- The upright shaft of a small wind turbine; it carries the wind rotor and drives the generator directly.
- Datum: its lower end, z up.
- Two bearings with 8 bores, at z = 2 to 7 and z = 404 to 409. Both inner rings are to be bonded on.
- Two rotor hubs and the generator's spacer, with 8.03 bores, each held by one M3 set screw from the same side, at z = 13.2, 375.8 and 385.
- A cap rests on the upper bearing at z = 409 and carries the shaft's weight by an M3 screw that reaches 6 below that face.
- All these slide on from the ends.
- Loads: 22 N sideways at each hub, 1.2 N m of torque, 10 N hanging. Up to 1,050 rpm.
- Rain.
- 1,500 a year.

Everything slides on from an end, so the shaft has one diameter and no shoulder or groove. That lets me buy ground stainless bar, 303 for easy machining, and only saw it, mill three flats, face the ends and tap one.

At 7.98 it leaves 0.02 in the bearings for retaining compound. Bending is worst at the upper hub's flat: about 21 N on a lever of 31 mm gives roughly 15 MPa, so 8 mm is ample.

Each flat is 6 long and 0.5 deep. It gives the set screw a seat, and the burr it raises stays below the round, so hubs still come off. The length is 409, flush with the upper bearing. The M3 thread there is 7 deep for a screw that reaches 6, and both ends have 0.5 chamfers to lead the bearings on.

The model, in OpenSCAD:

```openscad
/* Shaft. Of bar that is sold ground. It hangs in the upper bearing by the rain cap, and is bonded into both inner rings. */

$fn = 96;

M3 = 3;
M3_CORE = 2.5;
LEAD_IN = 0.5;
POST_L = 400;
PLATE_T = 2;
FOOT_H = 12;
BORE = 8;
BEARING_W = 5;
SHAFT_D = BORE - 0.02;  // f7: room for the retaining compound that bonds both inner rings
SPIGOT_H = 3;
RAIN_CAP_THREAD = 7;
SCOOP_H = 355;
HUB_SET_Z = 3.8;
SHAFT_END = 2;
FLAT_X = 3.5;
FLAT_L = 6;
MAGNET_H = 5;
AIR_GAP = 1;
CAGE_T = 1;
STATOR_H = 7;
SPACER_SET_Z = 3;  // height of the spacer's set screw above SPACER_Z
SLEEVE_L = 12;
BASE_Z = FOOT_H;
POST_Z = BASE_Z + PLATE_T;
TOP_Z = POST_Z + POST_L;
SCOOP_Z = POST_Z + 11;
STATOR_Z = TOP_Z - SLEEVE_L - STATOR_H;
MAGNET_Z = STATOR_Z - AIR_GAP - MAGNET_H;
SPACER_Z = MAGNET_Z + CAGE_T;
BEARINGS_Z = [for (z = [BASE_Z, TOP_Z]) z + SPIGOT_H - BEARING_W];
SHAFT_Z = BEARINGS_Z[0] - SHAFT_END;
RAIN_CAP_Z = BEARINGS_Z[1] + BEARING_W;
SHAFT_L = RAIN_CAP_Z - SHAFT_Z;
FLATS = [for (z = [SCOOP_Z - HUB_SET_Z, SCOOP_Z + SCOOP_H + HUB_SET_Z, SPACER_Z + SPACER_SET_Z]) z - SHAFT_Z];
eps = 0.01;

module bar() {
    r = SHAFT_D / 2;
    rotate_extrude()
        polygon([
            [0, 0],
            [r - LEAD_IN, 0],
            [r, LEAD_IN],
            [r, SHAFT_L - LEAD_IN],
            [r - LEAD_IN, SHAFT_L],
            [0, SHAFT_L]
        ]);
}

module top_hole(d, depth) {
    translate([0, 0, SHAFT_L - depth])
        cylinder(d = d, h = depth + eps);
}

module shaft() {
    difference() {
        bar();
        top_hole(M3, RAIN_CAP_THREAD);
        top_hole(M3_CORE, RAIN_CAP_THREAD + 2);
    }
}

module flats() {
    for (z = FLATS)
        translate([FLAT_X + 1, 0, z])
            cube([2, BORE, FLAT_L], center = true);
}

difference() {
    shaft();
    flats();
}
```
